Lag the right wall of a fire robot's turret liner: the inner 25 mm layer, one a robot, 40 a year. A second layer goes over it.

Side view, x forward from the wheelbase's middle, z from the ground. The turret skin's outer line runs through (-243, 667), (-243, 736), (-124, 1010), (103, 1200) and (395, 1200). The skin is 2 mm thick and is lowered on last. The front opening slopes from (395, 1200) down to (674, 628), where a sill drops to the floor at z 565. Behind the turret the space continues under a deck, underside z 665, and the rear lagging there ends at x -263.

Two steel bosses stand on the wall: a bearing boss, 80 mm across, at (-42, 777), and a link's boss at (212, 1037) with a foot 60 mm across and 8 thick. Outside reaches 1000 °C.

The board is ceramic-fibre felt, which stands the heat and can be cemented straight to the wall. It covers the whole side in one piece, about 937 × 630 mm, so that no joint leaks heat.

Its upper edges run 5 mm inside the skin's outer line, so 3 mm clear of the sheet, and the skin can come down without scraping. Under the deck the board stops at z 663 and reaches back to x -263, flush with the rear lagging. The front edge follows the opening's slope and then drops at the sill.

The bearing boss gets an 82 mm hole. The link's boss gets 64 mm, because this layer has to pass over its 60 mm foot; the hole is larger than the boss needs further out. A CNC knife cuts the odd outline without a die; a laser would melt the fibre and glaze the cut in felt this thick.

The part in CadQuery (millimetres):

```python
"""Right liner insulation, drawn flat: x is the side view's x, y is its height z from the ground, and the thickness lies half on each side of z = 0."""

import math
import cadquery as cq

HULL_TOP = 555
TOP_T = 5
JOINT_SET = 5
TOP_Z = HULL_TOP + JOINT_SET
FLOOR = TOP_Z + TOP_T  # the turret's floor
BOARD_T = 25
DECK = 667
SKIN_T = 2
ROOF = 1200
ROOF_FRONT = 395
LEAN = 26
TURRET = [(-243, DECK), (-243, 736), (-124, 1010), (103, ROOF), (ROOF_FRONT, ROOF)]
SKIN_GAP = 5
THRESHOLD = 628
DOOR_AT, DOOR_SLOPE, DOOR_GAP = (-154, 1206), 8, 3
REAR_PIN = (190, -55)
FRONT_PIN = (555, -85)
REAR_OFFSET, FRONT_OFFSET = 60, 550  # the fixed pivots lie this far from the middles of the pins' chords


def polar(radius, degrees, centre=(0, 0)):
    return centre[0] + radius * math.cos(math.radians(degrees)), centre[1] + radius * math.sin(math.radians(degrees))


def heading(a, b):
    return math.degrees(math.atan2(b[1] - a[1], b[0] - a[0]))


def carried(point, origin, degrees):
    """A point of a frame that lies at origin, turned by degrees."""
    return polar(point[1], degrees + 90, polar(point[0], degrees, origin))


def turn_at(a, b, c):
    return (heading(b, c) - heading(a, b) + 180) % 360 - 180


def inset(corners, gap):
    """The line that runs gap to the right of an open line."""
    ways = [heading(a, b) for a, b in zip(corners, corners[1:])]
    turns = [0, *(turn_at(*corners[k:k + 3]) for k in range(len(corners) - 2)), 0]
    return [polar(gap / math.cos(math.radians(turn / 2)), way + turn / 2 - 90, p) for p, way, turn in zip(corners, [ways[0], *ways], turns)]


def front_x(z):
    """The turret's sloping front at height z."""
    return ROOF_FRONT + (ROOF - z) * math.tan(math.radians(LEAN))


def door_pivot(pin, offset):
    """The fixed pivot of a door pin's link."""
    raised, shut = carried(pin, DOOR_AT, DOOR_SLOPE), carried(pin, polar(DOOR_GAP, LEAN, (ROOF_FRONT, ROOF)), LEAN - 90)
    return polar(offset, heading(raised, shut) - 90, ((raised[0] + shut[0]) / 2, (raised[1] + shut[1]) / 2))


REAR_PIVOT = door_pivot(REAR_PIN, REAR_OFFSET)
SHAFT_AT = door_pivot(FRONT_PIN, FRONT_OFFSET)
LINER_BACK = TURRET[0][0] + SKIN_GAP + BOARD_T
LINER_FRONT = [(front_x(THRESHOLD), THRESHOLD), (front_x(THRESHOLD), FLOOR)]

UNDER_DECK = DECK - 2 * SKIN_T
LINK_BOSS_FOOT = 60

rim, back, top = inset(TURRET, SKIN_GAP), LINER_BACK - 2 * BOARD_T, ROOF - SKIN_GAP
result = (
    cq.Workplane("XY")
    .polyline([(back, FLOOR), (back, UNDER_DECK), (rim[0][0], UNDER_DECK), *rim[1:-1], (front_x(top), top), *LINER_FRONT])
    .close()
    .pushPoints([SHAFT_AT])
    .circle(82 / 2)
    .pushPoints([REAR_PIVOT])
    .circle((LINK_BOSS_FOOT + 4) / 2)
    .extrude(BOARD_T / 2, both=True)
)
```
